Six of these hang a battery floor from the underside of a drone's body. The two plates are carbon fibre, 110 mm apart, face to face, each 2 mm thick with a 3.2 mm hole on the post's axis. M3 x 8 screws come from outside through both.

On one side, a box wall's face lies 3 mm from the post's axis, and the post should support it. On the other, a battery slides past 5.5 mm from the axis. The door also closes against one of the front posts.

Batteries and payload weigh 251 N, and a hard landing multiplies that by three; share it over the six. The posts get damp and dusty. Total need is 1,200 a year.

The wall's face sets the radius: a round post of 6 mm just touches it and leaves 2.5 mm to the battery. Being round, it can be screwed in at any angle and still touch.

I turn it from 6061-T6 bar to 110 mm and tap both ends M3. The thread is 7.5 mm deep. An M3 x 8 screw reaches 6 mm in past the plate, two diameters, and does not bottom. Around the thread 1.5 mm of wall remains.

In a 3 g landing each post pulls with 251 × 3 / 6 = 126 N. On the 21 mm² beside the thread that is 6 MPa, so strength is no issue and steel would only add weight. The ends have 0.4 mm chamfers. Damp carbon plates corrode bare aluminium that touches them, so the posts are anodised black after tapping.

The model, in CadQuery:

```python
"""Box post."""

import cadquery as cq

PITCH = {2.5: 0.45, 3: 0.5}
CORE = {2.5: 2.05, 3: 2.5}
TAP_DEPTH = 7.5  # of the blind M3 holes
LEAD_IN = 0.4
POST_D = 6
BOX_HEIGHT = 110


def tapped(body, face, size, depth=TAP_DEPTH):
    """A blind tapped hole, drilled three pitches deeper."""
    body = body.faces(face).workplane().hole(size, depth)
    return body.faces(face).workplane().hole(CORE[size], depth + 3 * PITCH[size])


length = BOX_HEIGHT

piece = cq.Workplane("XY").circle(POST_D / 2).extrude(length)
piece = piece.edges("%CIRCLE").chamfer(LEAD_IN)
for end in (">Z", "<Z"):
    piece = tapped(piece, end, 3)

result = piece
```
